- Guards the nose of a 500 kg off-road vehicle that sometimes noses into tree trunks, and carries a tow eye at each foot.
- Datum: centre line and ground. A steel bracket on the frame offers two upright edges, 8 mm thick, centred 136 mm either side, from 374 to 486 mm high.
- The tow eyes screw into plugs in the feet, at 362 mm. Their rings hang centred 316 mm high.
- Push: 2 kN rearward at the top, about 700 mm high.
- Tow: 2.5 kN forward on one eye.
- Camera lenses look forward at 190 mm either side, 668 mm high. Nothing may stand within 50 mm of them.
- Mud, stones, rain.
- Ten made a year.

The hoop is one bent tube, since a joint at the top would sit just where leaning trunks and branches hit. It rises straight past the bracket, leans inward from 520 mm and crosses at 700 mm. The lean keeps it well clear of the lenses.

The push sets the section. From 700 mm down to the bracket's top the lever is 214 mm, shared by two legs. A 36 × 2.5 mm tube has a section modulus of 2062 mm³, so the stress is 2000 × 214 / 2 / 2062 = 104 MPa. Towing on one eye gives 2500 × 58 / 2062 = 70 MPa at the bracket's lower edge. S235 covers both.

All four bends have the same 56 mm radius, so one bending tool does them. The outer wall stretches by about 18 / 56 = 32%, which calls for a soft grade and a mandrel. The open feet take the plugs.

The part in FreeCAD (millimetres):

```python
"""Bumper hoop."""

import math

import FreeCAD as App
import Part
from FreeCAD import Vector

HOOP_D = 36
HOOP_WALL = 2.5
HOOP_BEND = 56
HOOP_PATH = [(138, 362), (138, 520), (65, 700)]


def both_sides(points):
    """A symmetric outline from its +x half."""
    return [*points, *[(-p[0], *p[1:]) for p in reversed(points)]]


def bent_line(points, radius):
    edges = []
    start = points[0]
    for before, corner, after in zip(points, points[1:], points[2:]):
        back = (before - corner).normalize()
        ahead = (after - corner).normalize()
        half = back.getAngle(ahead) / 2
        setback = radius / math.tan(half)
        bend_start = corner + back * setback
        bend_end = corner + ahead * setback
        bend_mid = corner + (back + ahead).normalize() * (radius / math.sin(half) - radius)
        edges.append(Part.LineSegment(start, bend_start).toShape())
        edges.append(Part.Arc(bend_start, bend_mid, bend_end).toShape())
        start = bend_end
    edges.append(Part.LineSegment(start, points[-1]).toShape())
    return Part.Wire(edges)


def hoop_points():
    return [Vector(x, 0, z) for x, z in both_sides(HOOP_PATH)]


def rod(path, start, diameter):
    """A solid round bar along a path that sets off along +z."""
    profile = Part.Wire([Part.Circle(start, Vector(0, 0, 1), diameter / 2).toShape()])
    return path.makePipeShell([profile], True, False)


points = hoop_points()
path = bent_line(points, HOOP_BEND)
outside = rod(path, points[0], HOOP_D)
bore = rod(path, points[0], HOOP_D - 2 * HOOP_WALL)

result = outside.cut(bore)
Part.show(result)
```
